- Stops cooling air from escaping past a bank of memory modules into the gap beside a server sled's side wall.
- Datum: the sled's centre line, the underside of its floor, and the wall's rear end; x outward, y forward, z up, in mm.
- Sled floor: top face at z 1. Side wall: inside face at x 104.45. Sled's top: z 40.3.
- System board: edge at x 90, underside at z 4. An insulating film on the floor ends at x 84.
- Memory sockets: out to x 88.25, from y -0.5 to 141.5.
- A cross brace stands 0.4 behind the rear end.
- Pressure across the wall: about 200 Pa. Dry indoor air, up to 55 °C.
- 40,000 a year.

Air pressure is the only load: 200 Pa on 134 × 38 mm is about 1 N. Stiffness in handling matters more, so I use 1.0 mm galvanised steel, which also welds to a steel floor.

The section is a Z. Its foot starts at x 86, clear of the insulating film, and runs under the board's edge with 2 mm to spare. The web stands at x 94, 4 mm outside the board. The top flange lies at z 39 to 40 and reaches the side wall, so it closes the gap from above.

The wall is 134 mm long and covers all but the front 7.5 mm of the bank. Two notches, 15 × 6.5 mm, open the flange and the top of the web, and let a little air past.

A progressive die makes it. The web stays flat, and foot and flange are wiped in opposite directions.

The model, in OpenSCAD:

```openscad
// Left front wall.

$fn = 96;

WIDTH = 210.9;
T = 1.0;            // sheet steel
BEND_R = 1.0;       // inside radius
OUT = WIDTH / 2;
IN = OUT - T;

// inner walls
WALL_X = 94;
WALL_TOP = 40;
WALL_FOOT = 86;

length = 134;
top = WALL_TOP;
notches = [49.5, 79.5];
notch = [15, 6.5];
notch_depth = 3.5;

// centres of the two bends
foot_x = WALL_X - BEND_R;
foot_z = 2 * T + BEND_R;
top_x = WALL_X + T + BEND_R;
top_z = top - T - BEND_R;

eps = 0.01;

// points of a quarter bend from angle a to angle b
function arc(centre, r, a, b, n = $fn / 4) =
    [for (i = [0 : n])
        let (t = a + (b - a) * i / n)
        centre + r * [cos(t), sin(t)]];

module wall() {
    translate([0, length, 0])
        rotate([90, 0, 0])
            linear_extrude(height = length)
                polygon(concat(
                    [[WALL_FOOT, T]],
                    arc([foot_x, foot_z], BEND_R + T, -90, 0),
                    arc([top_x, top_z], BEND_R, 180, 90),
                    [[IN, top - T], [IN, top]],
                    arc([top_x, top_z], BEND_R + T, 90, 180),
                    arc([foot_x, foot_z], BEND_R, 0, -90),
                    [[WALL_FOOT, 2 * T]]
                ));
}

module notch_cuts() {
    for (y = notches)
        translate([WALL_X - eps, y - notch[0] / 2, top - notch_depth])
            cube([notch[1] + eps, notch[0], notch_depth + eps]);
}

difference() {
    wall();
    notch_cuts();
}
```
